- Job: one half of a worn seat; it carries one thigh and buttock.
- Datum: the knee hinge axis. Distances run up the pad from it, on the pad's centreline. The middle of the seat face lies 86 mm out from the axis.
- Support: a 40 mm wide arm behind the centreline, up to 234 mm. Its front will be cut to suit the pad.
- The arm has holes for 3.5 mm countersunk screws (7 mm heads) at 221 mm on the centreline and at 134 mm, 8 mm to each side. A 2.6 mm locating hole lies at 178 mm.
- A 25 × 1.5 mm hanging strap loops on above the arm.
- A 25 mm thigh strap laces through at 107.5 mm.
- The other half's centreline comes as near as 132 mm.
- Load: 736 N, usually central, at times 50 mm further up or out on a wing.
- Indoors, with sweat.
- 40,000 a year.

The load is broad but the arm is only 40 mm wide, so the pad must be stiff across its wings. I mould it in PA6-GF30, with the parting line following the dish halfway up the edge.

- **Outline:** 119 × 161 mm, which leaves 13 mm to the other half at the closest setting. The face is dished to 240 mm radius, and its lower end curls back on 80 mm radius, away from the thigh.
- **Thickness:** 4.5 mm over the arm, where bending is greatest, thinning to about 3 mm near the edge. A bead 7 mm deep and 4 mm wide runs round the back, and opens where the arm enters.
- **Straps:** a 31 × 8 mm slot leaves a 6 mm bar at the top for the hanger. Two 5 × 26 mm slots, 18 mm apart, leave a bar for the thigh strap. Sharp edges of glass-filled plastic would fray the webbing, so all three slots are rounded to 1 mm radius on both faces. So is the bead's inner edge, over which the hanger turns behind its bar.
- **Fixing:** three countersunk holes keep the screw heads out of the seat face, and a short peg locates the pad. A small eyelet lies on each side of the arm.

The part in CadQuery (millimetres):

```python
"""Seat pad."""

import cadquery as cq

PAD_W = 119
DRAFT = 0.6
SEAT_Y, PAD_TOP, PAD_BOTTOM = 86, 250, 89
PAD_T, PAD_RIM_T, PAD_RIM_W = 4.5, 7, 4
PAD_TOP_R, PAD_BOTTOM_R = 56, 58
PAD_DISH_R, PAD_CURL_R, PAD_CURL_Z = 240, 80, 125
PAD_BACK_R = 195  # the back curves more than the face, so that the wings thin toward the bead
PAD_EYELET, PAD_EYELET_X, PAD_EYELET_Z = (3, 6), 26, 106
HANGER_BAR, HANGER_SLOT = 6, (31, 8)
STRAP_SLOT, STRAP_SLOT_X, STRAP_SLOT_Z = (5, 26), 9, 107.5
WEB_EDGE_R = 1  # on the edges that webbing runs over, which would fray it if sharp
PAD_SCREWS, PAD_PEG_Z, PAD_PEG = [(0, 221), (-8, 134), (8, 134)], 178, (2.4, 2.2)
PAD_SCREW_D = 3.5
PAD_SCREW_HEAD = 7
THIGH_W = 40


def rounded(width, height, radius):
    return cq.Sketch().rect(width, height).vertices().fillet(radius)


def seat_layer(front, back, front_r=PAD_DISH_R, back_r=PAD_DISH_R):
    """All that lies between two depths behind the seat face, each dished to its radius and curled back at its lower end."""
    profile = (
        cq.Sketch()
        .push([(0, SEAT_Y + back_r)])
        .circle(back_r + back)
        .push([(0, SEAT_Y + front_r)])
        .circle(front_r + front, mode="s")
        .push([(0, SEAT_Y)])
        .rect(PAD_W + 60, PAD_DISH_R * 2, mode="i")
        .reset()
    )
    band = cq.Workplane("XY", origin=(0, 0, PAD_CURL_Z)).placeSketch(profile)
    curl_y = SEAT_Y - PAD_CURL_R
    return band.extrude(PAD_TOP - PAD_CURL_Z + 40).union(band.revolve(60, (0, curl_y), (-1, curl_y)))


def pad_prism(inset):
    return (
        cq.Workplane("XY", origin=(0, SEAT_Y, (PAD_TOP + PAD_BOTTOM) / 2))
        .box(PAD_W - 2 * inset, 80, PAD_TOP - PAD_BOTTOM - 2 * inset)
        .edges("|Y and >Z")
        .fillet(PAD_TOP_R - inset)
        .edges("|Y and <Z")
        .fillet(PAD_BOTTOM_R - inset)
    )


def make_seat_pad():
    pad = seat_layer(0, PAD_RIM_T).intersect(pad_prism(0))
    # Round the rim, but not the seams where the curl begins
    pad = pad.edges("not |Y").filter(lambda e: abs(e.Center().z - PAD_CURL_Z) > 0.01).fillet(2)

    # The back is hollow inside its bead, which opens for the arm
    hollow = seat_layer(PAD_T, PAD_RIM_T + 2, front_r=PAD_BACK_R)
    pad = pad.cut(hollow.intersect(pad_prism(PAD_RIM_W)))
    # The hanger turns over the bead's inner edge; this is one smooth loop, so its top edge brings the rest along
    bead_top = (0, SEAT_Y - PAD_RIM_T, PAD_TOP - PAD_RIM_W)
    pad = pad.edges(cq.selectors.NearestToPointSelector(bead_top)).fillet(WEB_EDGE_R)
    opening = (
        cq.Workplane("ZX", origin=(0, SEAT_Y - 20, PAD_BOTTOM + 5))
        .placeSketch(rounded(30, THIGH_W + 1, 1))
        .extrude(30, taper=DRAFT)
    )
    pad = pad.cut(hollow.intersect(opening))

    # Slots for the hanger and the thigh strap, and an eyelet on each side of the arm
    hanger_z = PAD_TOP - HANGER_BAR - HANGER_SLOT[1] / 2
    slots = [(HANGER_SLOT, 3, 0, hanger_z)]  # its corners keep its rounded edge clear of the bead
    slots += [(STRAP_SLOT, 1, x, STRAP_SLOT_Z) for x in (-STRAP_SLOT_X, STRAP_SLOT_X)]
    slots += [(PAD_EYELET, 1.2, x, PAD_EYELET_Z) for x in (-PAD_EYELET_X, PAD_EYELET_X)]
    for size, radius, x, z in slots:
        pad = pad.cut(
            cq.Workplane("XZ", origin=(x, SEAT_Y + 3, z))
            .placeSketch(rounded(*size, radius))
            .extrude(18, taper=DRAFT)
        )

    # The three strap slots are rounded on both faces
    hanger_x, hanger_h = HANGER_SLOT[0] / 2 + 0.5, HANGER_SLOT[1] / 2 + 0.5
    strap_x, strap_h = STRAP_SLOT_X + STRAP_SLOT[0] / 2 + 0.5, STRAP_SLOT[1] / 2 + 0.5
    around_hanger = cq.selectors.BoxSelector(
        (-hanger_x, SEAT_Y - 30, hanger_z - hanger_h),
        (hanger_x, SEAT_Y + 30, hanger_z + hanger_h),
        boundingbox=True,
    )
    around_straps = cq.selectors.BoxSelector(
        (-strap_x, SEAT_Y - 30, STRAP_SLOT_Z - strap_h),
        (strap_x, SEAT_Y + 30, STRAP_SLOT_Z + strap_h),
        boundingbox=True,
    )
    pad = (
        pad.edges(around_hanger + around_straps)
        .filter(lambda e: abs(e.tangentAt(0.5).y) < 0.9)
        .fillet(WEB_EDGE_R)
    )

    peg = (
        cq.Workplane("XZ", origin=(0, SEAT_Y - PAD_T + 0.5, PAD_PEG_Z))
        .circle(PAD_PEG[0] / 2)
        .extrude(PAD_PEG[1] + 0.5, taper=2)
    )
    pad = pad.union(peg)

    r, head = PAD_SCREW_D / 2 + 0.2, PAD_SCREW_HEAD / 2 + 0.1
    countersink = (
        cq.Workplane("XY")
        .polyline([(0, 2), (head, 2), (head, 0.1), (r, r - head + 0.1), (r, -6), (0, -6)])
        .close()
        .revolve(360, (0, 0), (0, 1))
    )
    for x, z in PAD_SCREWS:
        pad = pad.cut(countersink.translate((x, SEAT_Y - 0.2, z)))
    return pad


result = make_seat_pad()
```
